- A folded steel guard covers the piston rod of a tilt cylinder and moves with the rod. This piece carries the guard's free end along the barrel.
- Datum: the cylinder's axis. The barrel is 60 mm across and painted.
- Inside, the guard is 65.9 mm wide, with its roof 38 mm above the axis and bends of 4 mm inside radius between roof and sides. It is open below, and its sides end 32 mm below the axis. Two 5.5 mm holes in the roof are 39 mm apart across it.
- A valve block 44 mm wide stands on the underside of the barrel, and the piece must pass it.
- Stroke 225 mm, many times an hour, with dust and no greasing.
- Falling rubble presses the guard down, and shaking must not lift it off.
- 150 a year.

Steel on a painted barrel would scrape it bare, and grease would hold the dust. Acetal slides dry, and at this number it can be milled from 12.7 mm sheet without a mould. A laser's cut tapers in sheet this thick, and the bore has little room to spare.

The shape is a horseshoe. Its 60.4 mm bore runs on the barrel with 0.2 mm of room all round. The gap below is 46 mm, which passes the valve with 1 mm a side but is narrower than the barrel, so the guard cannot lift off. To fit it, one passes it over the thinner rod and slides it along.

Folded guards vary in width, so the piece has 0.4 mm of room on each side. That leaves its flanks only 2.4 mm thick beside the barrel. The load comes down through the top, where there is 7.8 mm.

Two M5 threads, tapped into the top edge, take screws through the guard's roof. Their holes open into the bore, so the screws must be no longer than 12 mm: through the 3 mm roof, these end 4 mm short of the bore, while much longer ones would score the barrel.

CAD program (CadQuery, mm):

```python
"""Guard slider. A horseshoe round the tilt cylinder's barrel, open where its valve passes"""

import cadquery as cq

T3 = 3.04
T13 = 12.7

TILT_BORE = 50
RAM_WALL = 5
RAM_VALVE = (50, 22, 44)
GUARD_HALF = 36
GUARD_TOP = 41
SLIDER_SCREWS = 39
SLIDER_PLAY = 0.4

half, top = GUARD_HALF - T3 - SLIDER_PLAY, GUARD_TOP - T3

barrel = cq.Workplane("XY").circle(TILT_BORE / 2 + RAM_WALL + 0.2).extrude(T13)
valve = cq.Workplane("XY").center(0, -20).rect(RAM_VALVE[2] + 2, 40).extrude(T13)
screws = (
    cq.Workplane("XZ", origin=(0, top, T13 / 2))
    .pushPoints([(-SLIDER_SCREWS / 2, 0), (SLIDER_SCREWS / 2, 0)])
    .circle(5 / 2)
    .extrude(top / 2)
)

slider = (
    cq.Workplane("XY")
    .center(0, (top - 32) / 2)
    .rect(2 * half, top + 32)
    .extrude(T13)
    .edges("|Z")
    .fillet(5)
    .cut(barrel)
    .cut(valve)
    .cut(screws)
)

result = slider
```
